The battery door of a toy quadcopter needs a hinge pin. Datum: the outer face of the wall where it enters.
- Two ABS walls, each 0.9 mm thick, from 0 to 0.9 mm and from 34.9 to 35.8 mm, with holes of 1.48 mm in line. The first hole has a 0.25 mm lead-in.
- Between them turns the door's knuckle, 33.5 mm long, with a 1.7 mm bore.

The pin is pushed in by hand tool from one side, after the door is in place, and must stay there without glue. It may stand out a little on the entry side but not on the far side. The load is a pull of about 6 N on the door. It will meet wet grass. 100,000 a year.

Stainless 304 is chosen for the wet grass, and because a plastic pin this long and thin would bend as it is pushed in. Strength is no issue: 6 N on a 1.5 mm section is 3.4 MPa in shear. Bending counts for more: with all 6 N at the middle of the 34 mm between the walls it is 6 × 34 / 4 = 51 N mm, or 154 MPa, and annealed 304 yields at about 205 MPa. Spread along the knuckle, the same pull gives half of that.

The shank is 1.5 mm across, 0.02 mm over the holes in the walls, and knurled under the head so that it grips the ABS. The 0.02 mm alone could be lost in the moulding's tolerance: in a hole 0.05 mm too wide, a plain shank would be 0.03 mm loose. The knurl has 20 straight ridges and is 1.6 mm across them, 0.12 mm over the hole, and still 0.07 mm over the wide one. It runs from 0.3 to 0.9 mm under the head, past the lead-in and no further than the wall. In the knuckle it has 0.2 mm clearance, so the door swings freely. Its length of 35.8 mm ends flush with the far wall.

A head 2.6 mm wide and 0.6 mm high stops the pin. The 0.2 mm radius under it sits in the hole's lead-in. The tip tapers to 1.1 mm over 0.3 mm, to find the far hole. Cold heading forms the head from wire in one blow, with little waste. The knurl is rolled on after that.

CAD program (build123d, mm):

```python
"""Door pin. The underside of its head lies on the datum, at z = 0, and the shank runs from there toward -z.
The knurl under the head grips the first wall."""

from build123d import *

WALL = 0.9
BAY_W = 34
PIN_D = 1.5
PIN_L = BAY_W + 2 * WALL
PIN_HEAD = (2.6, 0.6)
KNURL_D, KNURL_RIDGES = 1.6, 20  # across the ridges, and their number, a multiple of 4
KNURL_FROM, KNURL_TO = 0.3, WALL  # under the head

with BuildPart() as pin:
    with BuildSketch(Plane.XZ) as half:
        r, head_r, head_h = PIN_D / 2, PIN_HEAD[0] / 2, PIN_HEAD[1]
        Polygon((0, -PIN_L), (r - 0.2, -PIN_L), (r, 0.3 - PIN_L), (r, -KNURL_TO), (r - 0.1, -KNURL_TO), (r - 0.1, -KNURL_FROM), (r, -KNURL_FROM), (r, 0), (head_r, 0), (head_r, head_h), (0, head_h), align=None)
        fillet([v for v in half.vertices() if v.X > 0.1 and v.Y > -0.1], 0.2)
    revolve(axis=Axis.Z)
    with BuildSketch(Plane.XY.offset(-KNURL_TO)):  # the corners of turned squares are the knurl's ridges
        with PolarLocations(0, KNURL_RIDGES // 4, 0, 90):
            RegularPolygon(KNURL_D / 2, 4)
    extrude(amount=KNURL_TO - KNURL_FROM)

result = pin.part
```
